- Closes the front of a 53 mm robot joint module, holds its front output bearing and is the face that a robot link bolts to.
- Depths run rearward from the module's output face.
- Link: lies flat at depth 1 mm; three M2.5 screws on a 47.5 mm circle at 0, 120 and 240°, reaching depth 7.
- Bearing: 44 mm outside, depth 1.8 to 6.8. The fixed outer ring's face starts at 41.8 mm diameter; the turning inner ring ends at 38 mm. The outer ring must be pressed rearward with 2,400 N.
- Output flange: 37 mm, turns in the middle.
- Housing: 53 mm outside, front edge at depth 4.08, bore 51.4 mm down to a face at 6.15. That face has M2.5 threads on the same circle at 60, 180 and 300°, and 2.7 mm holes, 2 mm deep, at 0, 120 and 240° for the tips of the link's screws.
- Peak torque to the link is 4.1 N m. Indoor use.
- 2,000 a year.

The clamp force has to reach the bearing's outer ring and nothing else. The ring therefore stops 0.15 mm short of the housing at both faces, and its lip falls away inside 40 mm diameter, which leaves 0.23 mm over the turning inner ring.

The lip is 0.8 mm thick. Spread evenly, 2,400 N is 17.9 N/mm, 0.7 mm from the root. The screws' countersinks thin that root to 0.5 mm along the axis in three places. Both faces slope at 45° there, so only 0.354 mm remains square to them, and a simple bending sum gives 6 × 12.5/0.354² = 600 MPa. Even 7075-T6 yields at about 500 MPa, so these spots may give a little. They take up 8 mm of the root's 138 mm. The rest is 0.8 mm thick and carries the whole force at 6 × 13.3/0.8² = 125 MPa if it is spread evenly. It gathers near the screws, so I use 7075-T6, which bears four times that; 6061-T6 bears only twice.

It is turned from tube, with seat and spigot in one chucking so that they run true. The spigot is 51.38 mm. Between the 2.7 mm screw holes and the seat only 0.4 mm remains, so the holes are drilled while the ring is still solid. The heads are countersunk to leave the link a flat face. The bore clears the flange by 0.2 mm. Black anodising finishes it.

The part in build123d (millimetres):

```python
"""Front ring."""

import math
from build123d import *

BODY_R = 26.5
RING_FRONT = 1
FRONT_SEAM = 4
SEAM_GAP = 0.15  # the ring seats on the bearing, so it stays clear of the housing
SEAM_EDGE = 0.1
FRONT_EDGE = 0.4
SPIGOT_R, SPIGOT_PLAY, RING_REAR, LIP_ROOT = 25.7, 0.01, 6, 0.2  # the front ring holds most of the front bearing, on a spigot in the housing
LIP_LAND_R, LIP_RELIEF = 20, 0.3  # the lip bears on the outer ring only, and falls away from the turning inner ring
RAMP, RAMP_RISE = 0.4, 0.1  # a slim lead-in where the screw holes pass close by
BOLT_R = 23.75  # the link's three M2.5 threads and the three screws into the housing share a 47.5 circle
MOUNT_ANGLE = 0
SCREW_ANGLE = 60
M25 = 2.5
M25_CLEAR = 2.7
M25_SINK = 4.5
M25_MOUTH = 2.9
FLANGE_R = 18.5
FLANGE_GAP = 0.2
OUTPUT_BEARING = (35, 44, 5, 38, 41.8, None)  # 6707ZZ C3
SEAT_R = OUTPUT_BEARING[1] / 2
FRONT_BEARING_Z = 1.8
RING_SHOULDER = FRONT_SEAM - SEAM_GAP / 2
RING_SPIGOT_R = SPIGOT_R - SPIGOT_PLAY
FRONT_RING = [(FLANGE_R + FLANGE_GAP, RING_FRONT), (BODY_R, RING_FRONT, FRONT_EDGE), (BODY_R, RING_SHOULDER, SEAM_EDGE), (RING_SPIGOT_R, RING_SHOULDER),
              (RING_SPIGOT_R, RING_REAR - RAMP), (RING_SPIGOT_R - RAMP_RISE, RING_REAR), (SEAT_R + RAMP_RISE, RING_REAR), (SEAT_R, RING_REAR - RAMP),
              (SEAT_R, FRONT_BEARING_Z, LIP_ROOT), (LIP_LAND_R, FRONT_BEARING_Z), (FLANGE_R + FLANGE_GAP, FRONT_BEARING_Z - LIP_RELIEF)]


def contour(corners):
    """The points of a turned outline, with its chamfers cut."""
    points = []
    for k, (r, z, *size) in enumerate(corners):
        if not size:
            points.append((r, z))
            continue
        for other in (corners[k - 1], corners[(k + 1) % len(corners)]):
            share = size[0] / math.dist((r, z), other[:2])
            points.append((r + (other[0] - r) * share, z + (other[1] - z) * share))
    return points


def half_section(corners):
    with BuildSketch(Plane.XZ) as section:
        Polygon(*contour(corners), align=None)
    return section.sketch


def facing_front(depth):
    """A face that looks forward, toward the link."""
    return Plane((0, 0, depth), x_dir=(1, 0, 0), z_dir=(0, 0, -1))


with BuildPart() as ring:
    revolve(half_section(FRONT_RING), Axis.Z)
    with Locations(facing_front(RING_FRONT)):
        with PolarLocations(BOLT_R, 3, SCREW_ANGLE):
            CounterSinkHole(M25_CLEAR / 2, M25_SINK / 2, counter_sink_angle=90)
        with PolarLocations(BOLT_R, 3, MOUNT_ANGLE):
            CounterSinkHole(M25 / 2, M25_MOUTH / 2, counter_sink_angle=90)

result = ring.part
```
